This leg joins a rail trolley's centre plate to a 19.9 mm pin from which a sprung drive hangs. Measure x outward along the rail and z up from the pin's axis, and y from the trolley's mid-plane. At the pin there is room from y 18.8 to 23.4. The 3 mm steel centre plate has its outer face at y 3 and is free for the joint from x -68 to -36, up to z 72; below z 44 it splays outward at 47°, ending at z 33. Above z 44 the leg stands in the rail's slot, where 20 mm rollers guide the trolley, so there it must stay within y 10. A tyre of 180 mm diameter, 56 mm wide, turns about x -119, z -45.5, and can come 4 mm nearer. A buffer bolts against a face at x 37 with two M6 screws at y 32, z -14 and 16. The pin pulls down with 820 N if both sides share evenly, and more on one side, since a motor hangs off to it. The crane works indoors and out, and 3,000 legs are needed a year.

The leg has to step 16 mm sideways between plate and pin, and end in a face square to the rail. One sheet can do all that, so I cut a blank by laser from S355MC, the cold-forming grade, which takes the tab's 4 mm inner bend, and press crank, shoulder and tab in a die.

The sideways step sets the thickness. At the 29 mm wide top, 820 N x 16 mm bends the sheet with 170 MPa; the 52.5 mm reach along the rail adds 77 and direct pull 7, so about 254 MPa against a yield of 355. The 40 % in hand is for the uneven share, which is still to be tested. In 3 mm sheet the sum would be over 400, so it is 4 mm.

The crank follows the plate's splayed foot, which backs it and gives length for a weld. Two spot welds hold the flat top. The inner edge is an arch that stays 95 mm from the tyre's centre, 5 mm clear when level. A 2.5 mm shoulder stiffens the cheek's top and runs out before the tab. The tab has two 6.6 mm holes. They begin 1.7 mm from its bend, and the pin's hole ends 3 mm below the shoulder's, so all three are cut after pressing: in the blank, the die would draw them oval.

The part in build123d (millimetres):

```python
"""Right leg. A cranked pressing from the centre plate down to the pin, ending in a buffer tab; its outer side is -y.
x and z count from the tyre's centre when level, so the pin's axis lies at x 119, z 45.5."""

import math
from build123d import *

SHEET = 3
BEND_R = 4
SPOT_D = 8
SPOT_DEPTH = 0.25
LEG_SPOT_Z = 101
LEG_SPOT_PITCH = 14
PIN_D = 20
PIN_X = 119
PIN_Z = 45.5
CHEEK_Y, CHEEK_LOW, CHEEK_TOP, CHEEK_X, LEG_ARCH_R = 19, 24, 69, (98, 102), 96
LEG_T, LEG_X, LEG_TOP, LEG_CRANK, CRANK_R = 4, (52, 81), 110, (89, 72), 6
SHOULDER, SHOULDER_Z, SHOULDER_X = 2.5, (61, 66), (134, 144)  # it stiffens a cheek's top: its rise, and where it runs out below and toward the tab
TAB_X, TAB_Y, TAB_CORNER = 156, 40.5, 4
TAB_HOLE_Y, TAB_HOLE_PITCH, TAB_HOLE_D = 32, 30, 6.6
UNDER = (Align.CENTER, Align.CENTER, Align.MAX)


def polar(r, degrees):
    return r * math.cos(math.radians(degrees)), r * math.sin(math.radians(degrees))


def outline(*corners, on=Plane.XY, grown=0):
    """A sketch through corners (u, v) or (u, v, radius)."""
    points = [c[:2] for c in corners]
    clockwise = sum(a[0] * b[1] - a[1] * b[0] for a, b in zip(points, points[1:] + points[:1])) < 0
    with BuildSketch(on) as sketch:
        Polygon(*(points[::-1] if clockwise else points), align=None)
        for u, v, radius in (c for c in corners if len(c) == 3):
            fillet(sketch.vertices().sort_by_distance((u, v, 0))[0], radius)
        if grown:
            offset(amount=grown, kind=Kind.INTERSECTION)
    return sketch.sketch


def spot_dent():
    """An electrode's mark in a face at z = 0."""
    with BuildPart() as dent:
        Cone(SPOT_D / 2 - 1, SPOT_D / 2, SPOT_DEPTH, align=UNDER)
    return dent.part


def leg_form(skin):
    """What lies behind the leg's inner face (skin 0) or its outer one (LEG_T): crank, shoulder and tab."""
    (upper, lower), (foot, rise), (fall, end) = LEG_CRANK, SHOULDER_Z, SHOULDER_X
    back, out, hollow = 15, CHEEK_Y + SHOULDER, CRANK_R + LEG_T
    top, bottom, tip, past = LEG_TOP + back, CHEEK_LOW - back, TAB_Y + back, TAB_X + 2 * back
    crank = [(-SHEET, top), (-SHEET, upper, hollow), (-out, lower, CRANK_R), (-out, rise, CRANK_R), (-CHEEK_Y, foot, hollow), (-CHEEK_Y, bottom)]
    run_out = [(0, -out), (fall, -out, CRANK_R), (end, -CHEEK_Y, hollow), (TAB_X, -CHEEK_Y)]
    tab = [(end + SHEET, -CHEEK_Y), (TAB_X, -CHEEK_Y, BEND_R + LEG_T), (TAB_X, -tip, hollow), (past, -tip)]
    with BuildPart() as form:
        extrude(outline((back, top), *crank, (back, bottom), on=Plane.YZ, grown=skin), amount=TAB_X - BEND_R - LEG_T)
        extrude(outline((0, back), *run_out, (TAB_X, back), grown=skin), amount=top, mode=Mode.INTERSECT)
        extrude(outline((end + SHEET, back), *tab, (past, back), grown=skin), amount=top)
        split(bisect_by=Plane.XY.offset(bottom))
    return form.part


def leg_outline(end):
    """The leg's rim, seen from its side, as far as x = end."""
    (near, far), (heel, neck), knee = LEG_X, CHEEK_X, LEG_CRANK[0]
    return outline((near, LEG_TOP, 5), (far, LEG_TOP, 5), (far, knee + 1, 10), (neck, CHEEK_TOP, 20), (end, CHEEK_TOP), (end, CHEEK_LOW), (heel, CHEEK_LOW, 12),
                   (*polar(LEG_ARCH_R + 1, 32), 80), (*polar(LEG_ARCH_R, 49), 20), (near, knee - 7, 8))


middle = (CHEEK_LOW + CHEEK_TOP) / 2
with BuildPart() as leg:
    add(leg_form(LEG_T))
    add(leg_form(0), mode=Mode.SUBTRACT)
    with BuildSketch(Plane.XZ):
        add(leg_outline(TAB_X + 1))
        with Locations((PIN_X, PIN_Z)):
            Circle(PIN_D / 2, mode=Mode.SUBTRACT)
    extrude(amount=TAB_Y, mode=Mode.INTERSECT)
    fillet(leg.edges().filter_by(Axis.X).group_by(Axis.Y)[0], TAB_CORNER)
    with BuildSketch(Plane.YZ.offset(TAB_X)):
        with Locations((-TAB_HOLE_Y, middle)):
            with GridLocations(0, TAB_HOLE_PITCH, 1, 2):
                Circle(TAB_HOLE_D / 2)
    extrude(amount=-LEG_T, mode=Mode.SUBTRACT)
    with Locations(Plane.XZ.offset(SHEET + LEG_T).location * Pos(sum(LEG_X) / 2, LEG_SPOT_Z)):
        with GridLocations(LEG_SPOT_PITCH, 0, 2, 1):
            add(spot_dent(), mode=Mode.SUBTRACT)

result = leg.part
```
